This upright stands in the side wall of a test machine's cage, between a lower and an upper level rail, both 40 mm wide, whose facing sides are 1,416 mm apart; an M8 screw with its head hidden in each rail comes into the post's ends on its centre line. Clear panes 4 mm thick stand on both sides of it and reach 11 mm into it, and 690 mm above the lower rail a 40 mm square beam is clamped to its inner face by one M8 screw, bringing 210 N down from a slowly turning barrel, 40 mm off the post's centre. The room is dry, the beam's height is set at assembly, and 60 posts are needed a year.

The post has to hold panes on two sides and a beam on a third, so I take 40 mm slotted profile in 6063-T6. Its grooves, 8.2 mm wide and 12.2 mm deep, take the pane edges with room for a wedge strip. The groove on the inner face takes a slot nut for the beam, so the beam can be set to height without a drilled hole.

The post is sawn to 1,416 mm. Its 6.8 mm core bore is already the tapping size for M8, and each end is threaded 20 mm deep for the rails' screws. No screw head of a neighbour ends inside this post, so it needs no cross holes for a key.

The load is small: 210 N on about 710 mm² of section is 0.3 MPa, plus a bending moment of 8.4 N m from the offset. The grooves and the match with the 40 mm rails settle the section, not strength.

The model, in CadQuery:

```python
"""Idle post."""

import cadquery as cq

P = 40  # cage, door and camera rails
SLOT_W, LIP, SLOT_DEEP, SLOT_ROOM = 8.2, 4.5, 12.2, 20.4  # opening, lip, depth and width of the groove for slot 8 nuts
RIB, SKIN, EDGE_R = 2.2, 1.8, 3  # half the diagonal rib (measured along a side), outer wall, corner radius
CORE_D = 6.8  # core bore, tapping size of M8
CORE_TAP = 20  # thread depth in the core
HEIGHT = 1600
PANE_T = 4
FRAME_TOP = HEIGHT - PANE_T
TOP_Z, LOW_Z = FRAME_TOP - P / 2, 120  # centre lines of the rails
length = TOP_Z - LOW_Z - P

# Four grooves, four corner hollows and a core bore
half, floor = P / 2, P / 2 - SLOT_DEEP
side = [
    (floor - RIB, floor),
    (SLOT_ROOM / 2, SLOT_ROOM / 2 + RIB),
    (SLOT_ROOM / 2, half - LIP),
    (SLOT_W / 2, half - LIP),
    (SLOT_W / 2, half + 1),
]
groove = (
    cq.Workplane("XY")
    .polyline(side + [(-x, y) for x, y in reversed(side)])
    .close()
    .extrude(length)
)
hollow = half - SLOT_ROOM / 2 - 2 * SKIN
pitch = P - 2 * SKIN - hollow
hollows = cq.Workplane("XY").rarray(pitch, pitch, 2, 2).rect(hollow, hollow).extrude(length)

piece = cq.Workplane("XY").rect(P, P).extrude(length).edges("|Z").fillet(EDGE_R)
for turn in (0, 90, 180, 270):
    piece = piece.cut(groove.rotate((0, 0, 0), (0, 0, 1), turn))
piece = piece.cut(hollows)

result = (
    piece
    .faces(">Z").workplane(origin=(0, 0, 0)).hole(CORE_D)
    .faces(">Z").workplane(origin=(0, 0, 0)).hole(8, CORE_TAP)  # M8
    .faces("<Z").workplane(origin=(0, 0, 0)).hole(8, CORE_TAP)
)
```
